We need 100,000 a year of the floor of a toy quadcopter's front left propeller guard, which also ties the guard to craft and motor. Origin on the rotor's axis, x outboard, y aft, z from the ground. The milky cover above has its face at z 30.5 on the axis, falling 7.5° outboard and rising 1° aft; the floor's underside is 5.6 mm below it, round an opening of 26 mm radius. The cover's 3 mm bosses end 4.6 mm under the face at (21.8, 23.3) and (20.5, −27.5), for 1.4 x 4 mm screws from below. A straight springy lamp strip, 0.2 x 2.5 mm, must stand bent at 28.8 mm radius, lamps at −126, −46, 34 and 114°. The motor's pod is 10.8 mm across at z 18.8 to 23, with 2 mm keys at ±40° and, on its outboard side, a barb 2.2 mm wide that stands out 0.55 mm and ends at z 18.65. The fuselage wall's inner face lies near x −23.3 at y 17 to 22 and −23.9 at y −17 to −13. A crash pulls outboard with 10 N. This rotor turns clockwise.

Knocks and a snap fit on the pod both call for PP, and one injection moulding can hold everything. The floor is a 0.7 mm sheet, with windows cut in its corners to save weight.

The 10 N goes into two hooks, 2.2 mm deep, that drop behind the fuselage wall. With 5 N at the tip of the one that is 5 mm wide and 1.1 mm thick, bending is about 11 MPa. The 0.7 mm floor that carries the hooks is weaker: at the narrower root, 7.3 mm wide, 5 N acting 2.55 mm below the sheet's middle bends it to about 21 MPa, still under PP's yield of some 30 MPa.

Two struts, 1 mm thick to spare the airflow, run at ±60° to a collar round the pod. The collar wraps 220°, so it can open over the pod's barb as it slides up, and is 0.03 mm tight on the radius. Its notches fit the keys.

The strip wants to straighten, so twelve small cones hold it: one inside and two outside at each lamp. They taper by 10°, which lets the strip slide down between them.

Cups round the cover's bosses take the screws and locate both pieces. Their rims stand 1.3 mm above the sheet, and so reach 1 mm up the bosses; rims 0.8 mm lower would reach only 0.2 mm, too little to hold them in line. One raised dot underneath says clockwise.

The part in build123d (millimetres):

```python
"""Front left tray."""

import functools
import math
from collections import namedtuple
from build123d import *

THIN = 0.7  # PP pieces
DRAFT = 1.0
RIB_DRAFT = 0.6  # ribs, posts and bores
GAP = 0.15  # between mouldings that key into each other
HEAD_D = 2.7
CLEAR_D = 1.6
BOSS_D = 3.0
BELLY = 16
OPENING_R = 26
POD_R = 5.45
POD_WIDEST = 23.3
LUG_ANGLE, LUG_W, LUG_Z = 40, 2, 20.2
DOTS, DOT_D, DOT_H, DOT_PITCH = {-1: 1, 1: 2}, 1.0, 0.3, 2.2
STRUT_ANGLE, STRUT_T, STRUT_H = 60, 1.0, 2.8
COLLAR_Z, COLLAR_H, COLLAR_T, COLLAR_WRAP, COLLAR_GRIP = 18.8, 4.2, 0.9, 220, 0.03
HOOK_H, HOOK_LEAD = 2.2, 0.4
BOSS_DOWN, SEAT_DOWN = 4.6, 5.3  # end of a screw's boss and seat of its head, under the face
BOSS_LAP = 1.0  # height of a boss that its cup's rim surrounds, to locate the cover
TRAY_RING_R, TRAY_RIM = 29.2, 1.4  # what the tray's windows leave
STRIP_R = 28.8
STRIP_T = 0.2
LAMPS = 4
LAMP_PITCH = 80
STRIP_PIN_D, STRIP_PIN_H, STRIP_PIN_TAPER, STRIP_PIN_SPREAD = 1.35, 1.8, 10, 7  # three cones at each lamp
Rotor = namedtuple("Rotor", "x y lift top rise rake depth corners wide narrow screws hooks lead lamp windows")
FRONT = Rotor(36.5, -36, 0, 30.5, -7.5, 1, 5.6, ((-30, 36.4, 0), (29, 29.3, 14), (33, -43, 17), (-20, -26.6, 4), (-30, -10, 0)),
              (-24.8, 13), (-25.5, -12.5), ((21.8, 23.3), (20.5, -27.5)), ((-24.7, -23.6, 17, 22), (-25.4, -24.1, -17.3, -13.3)),
              28, -126, ((-96, -59), (-48, -21), (19, 41), (53, 87), (91, 123)))
REAR = Rotor(33.5, 36, 6, 39.2, 8, -4, 4.8, ((-30, -35.2, 0), (-30, 4.5, 0), (-18.5, 30, 10), (37.8, 39.6, 10.5), (25, -29.4, 13)),
             (-22.9, -14.3), (-24.9, 12.6), ((20.5, -24.3), (27, 28)), ((-22.8, -21.8, -26.5, -20.5), (-24.8, -23.3, 13.7, 15.4)),
             -29.5, -115, ((-124, -100), (-96, -56), (11, 41), (51, 92), (96, 122)))
Station = namedtuple("Station", "name rotor side hand blades lamps")
STATIONS = [Station("front left", FRONT, 1, -1, 63, "Amber"), Station("front right", FRONT, -1, 1, 130, "Green"),
            Station("rear left", REAR, 1, 1, 135, "Violet"), Station("rear right", REAR, -1, -1, 37, "Teal")]
FL, FR, RL, RR = STATIONS


def tan(degrees):
    return math.tan(math.radians(degrees))


def polar(radius, degrees):
    return radius * math.cos(math.radians(degrees)), radius * math.sin(math.radians(degrees))


def outline(corners, inset=0.0):
    """A polygon of (x, y) or (x, y, radius) corners, moved inward by inset."""
    turn = math.copysign(1, sum(a[0] * b[1] - b[0] * a[1] for a, b in zip(corners, [*corners[1:], corners[0]])))
    corners, points = corners[::int(turn)], []
    for before, here, after in zip([corners[-1], *corners], corners, [*corners[1:], corners[0]]):
        a, b = ((Vector(*q[:2]) - Vector(*p[:2])).normalized().rotate(Axis.Z, 90) for p, q in ((before, here), (here, after)))
        points.append(Vector(*here[:2]) + (a + b) * (inset / (1 + a.dot(b))))
    with BuildSketch() as sketch:
        Polygon(*points, align=None)
        for point, corner in zip(points, corners):
            if len(corner) > 2 and corner[2]:
                fillet(sketch.vertices().sort_by_distance(point)[0], max(corner[2] - inset, 0.3))
    return sketch.face()


def rectangle(x0, x1, y0, y1, radius=0):
    return [(x0, y0, radius), (x1, y0, radius), (x1, y1, radius), (x0, y1, radius)]


def drafted(corners, z0, z1, level, angle=DRAFT, inset=0.0):
    """A prism from z0 to z1 that has the outline at level, and narrows upward by angle."""
    with BuildPart() as prism:
        extrude(outline(corners, inset).moved(Location((0, 0, z0))), z1 - z0, dir=(0, 0, 1))
        if angle:
            draft([f for f in prism.faces() if abs(f.normal_at().Z) < 0.5], Plane.XY.offset(level), angle)
    return prism.part


def post(x, y, d, z0, z1, level=None, angle=RIB_DRAFT):
    """A round post or hole from z0 to z1 that is d across at level (its top), and narrows upward by angle."""
    level = z1 if level is None else level
    r0, r1 = (d / 2 + (level - z) * tan(angle) for z in (z0, z1))
    base = Plane((x, y, z0))
    return Solid.make_cone(r0, r1, z1 - z0, base) if angle else Solid.make_cylinder(d / 2, z1 - z0, base)


def across(corners, width, plane=Plane.YZ, inset=0.0):
    """A side view, extruded to both sides of its plane."""
    with BuildPart() as prism:
        extrude(plane * outline(corners, inset), width / 2, both=True)
    return prism.part


def guard_plane(rotor, down=0.0):
    return Plane((0, 0, rotor.top - down), z_dir=(-tan(rotor.rise), -tan(rotor.rake), 1))


def guard_z(rotor, x, y, down=0.0):
    return rotor.top - down + x * tan(rotor.rise) + y * tan(rotor.rake)


def guard_prism(rotor, inset=0.0, opening=True, short=0.0, angle=DRAFT, level=None):
    """The guard's plan, drawn up with draft: its outline, less the opening and the bight between its roots."""
    (wide_x, wide_y), (narrow_x, narrow_y) = rotor.wide, rotor.narrow
    way, level = math.copysign(1, wide_y), level or rotor.top - rotor.depth
    wide_y, narrow_y = wide_y + way * short, narrow_y - way * short
    bight = [(-40, 50 * way), (wide_x, 50 * way), (wide_x, wide_y), (-10, wide_y), (-10, narrow_y), (narrow_x, narrow_y), (narrow_x, -50 * way), (-40, -50 * way)]
    with BuildPart() as prism:
        add(drafted(rotor.corners, BELLY, 52, level, angle, inset))
        add(drafted(bight, BELLY - 1, 53, level, -angle, -inset), mode=Mode.SUBTRACT)
        if opening:
            add(post(0, 0, 2 * (OPENING_R + inset), BELLY - 1, 53, level, -DRAFT), mode=Mode.SUBTRACT)
    return prism.part


def guard_layer(rotor, upper, lower, inset=0.0, **how):
    """The slice of the guard between two depths under its face."""
    with BuildPart() as layer:
        add(guard_prism(rotor, inset, **how))
        split(bisect_by=guard_plane(rotor, upper), keep=Keep.BOTTOM)
        if lower:
            split(bisect_by=guard_plane(rotor, lower), keep=Keep.TOP)
    return layer.part


def tray_top(rotor):
    """The tray's upper face, on which the lamp strip stands."""
    plane = guard_plane(rotor, rotor.depth - THIN)
    return Plane(plane.origin, (1, 0, tan(rotor.rise)), plane.z_dir)


def lamp_angles(rotor):
    return [rotor.lamp + k * LAMP_PITCH for k in range(LAMPS)]


def strip_pins(rotor):
    """One cone inside the strip at each lamp and two outside it, between which its own spring holds it"""
    inner, outer = STRIP_R - STRIP_PIN_D / 2, STRIP_R + STRIP_T + STRIP_PIN_D / 2
    return [polar(r, angle + turn) for angle in lamp_angles(rotor) for r, turn in ((outer, -STRIP_PIN_SPREAD), (inner, 0), (outer, STRIP_PIN_SPREAD))]


def strut_line(rotor, angle):
    """Lower edge of a strut, by radius and height, from the collar up to the tray."""
    under = lambda r: guard_z(rotor, *polar(r, angle), rotor.depth)
    start = COLLAR_Z + rotor.lift + 0.4
    return [(POD_R + 0.4, start), (OPENING_R, under(OPENING_R) - STRUT_H + THIN - 0.2), (OPENING_R + 2.6, under(OPENING_R + 2.6) + 0.2)]


def pod_radius(z):
    return POD_R - (POD_WIDEST - z) * tan(RIB_DRAFT)


@functools.cache
def tray(rotor):
    bottom = COLLAR_Z + rotor.lift
    with BuildPart() as part:
        add(guard_layer(rotor, rotor.depth - THIN, rotor.depth))
        with BuildSketch(Plane.XY.offset(BELLY)):  # windows that lighten the corners
            for first, last in rotor.windows:
                add(outline([(0, 0), polar(60, first), polar(60, last)]))
            add(outline(rotor.corners, TRAY_RIM), mode=Mode.INTERSECT)
            Circle(TRAY_RING_R, mode=Mode.SUBTRACT)
            with Locations([tuple(tray_top(rotor).from_local_coords(pin))[:2] for pin in strip_pins(rotor)]):
                Circle(STRIP_PIN_D / 2 + 0.3, mode=Mode.SUBTRACT)
        extrude(amount=35, dir=(0, 0, 1), mode=Mode.SUBTRACT)
        for angle in (STRUT_ANGLE, -STRUT_ANGLE):
            (r0, z0), (r1, z1), (r2, z2) = strut_line(rotor, angle)
            add(across([(r0, z0), (r1, z1), (r2, z2), (r1 + 0.2, z1 + STRUT_H), (r0, z0 + STRUT_H)], STRUT_T, Plane.XZ).rotate(Axis.Z, angle))
        with BuildPart():  # collar that clasps the pod
            add(post(0, 0, 2 * (POD_R + COLLAR_T), bottom, bottom + COLLAR_H, bottom, RIB_DRAFT))
            add(post(0, 0, 2 * (pod_radius(COLLAR_Z) - COLLAR_GRIP), bottom - 1, bottom + 6, bottom, -RIB_DRAFT), mode=Mode.SUBTRACT)
            mouth = [(0, 0), polar(12, COLLAR_WRAP / 2), (-12, 0), polar(12, -COLLAR_WRAP / 2)]
            add(drafted(mouth, bottom - 1, bottom + 6, bottom, -DRAFT), mode=Mode.SUBTRACT)
            for angle in (LUG_ANGLE, -LUG_ANGLE):
                add(lug(GAP / 2, 3).moved(Location((0, 0, rotor.lift), (0, 0, angle))), mode=Mode.SUBTRACT)
        for x, y in rotor.screws:
            top, floor, seat = (guard_z(rotor, x, y, down) for down in (BOSS_DOWN - BOSS_LAP, BOSS_DOWN, SEAT_DOWN))
            add(post(x, y, BOSS_D + 2 * (GAP + THIN), seat, top, angle=0))
            add(post(x, y, BOSS_D + 2 * GAP, floor, top + 1, angle=0), mode=Mode.SUBTRACT)
            add(post(x, y, HEAD_D + 2 * GAP, seat - 2, seat, angle=0), mode=Mode.SUBTRACT)
            add(post(x, y, CLEAR_D, seat - 1, top, angle=0), mode=Mode.SUBTRACT)
        for x, y in strip_pins(rotor):
            add(tray_top(rotor) * post(x, y, STRIP_PIN_D, -0.3, STRIP_PIN_H, 0, STRIP_PIN_TAPER))
        for x0, x1, y0, y1 in rotor.hooks:  # hooks behind the shell's wall
            z = guard_z(rotor, (x0 + x1) / 2, (y0 + y1) / 2, rotor.depth)
            with BuildPart() as hook:
                add(drafted(rectangle(x0, x1, y0, y1), z - HOOK_H, z + THIN / 2, z, 0))
                chamfer(hook.edges().group_by(Axis.Z)[0].sort_by(Axis.X)[-1], HOOK_LEAD)
    return part.part


def handed(shape, side):
    with BuildPart() as part:
        add(shape)
        if side < 0:
            mirror(about=Plane.YZ, mode=Mode.REPLACE)
    return part.part


def lug(grow=0.0, over=0.0):
    """A key on the pod, which clocks and stops the guard's collar."""
    half = LUG_W / 2 + grow
    corners = [(-half, LUG_Z, half - 0.1), (half, LUG_Z, half - 0.1), (half, POD_WIDEST + over), (-half, POD_WIDEST + over)]
    return across(corners, 1.2 + 2 * over).moved(Location((POD_R + 0.2, 0, 0)))


rotor = FL.rotor
side = FL.side
hand = FL.hand

with BuildPart() as part:
    add(tray(rotor))
    for k in range(DOTS[hand]):
        x, y = OPENING_R + 2, k * DOT_PITCH
        z = guard_z(rotor, x, y, rotor.depth)
        add(post(x, y, DOT_D, z - DOT_H, z + THIN / 2, angle=0))

result = handed(part.part, side)
```
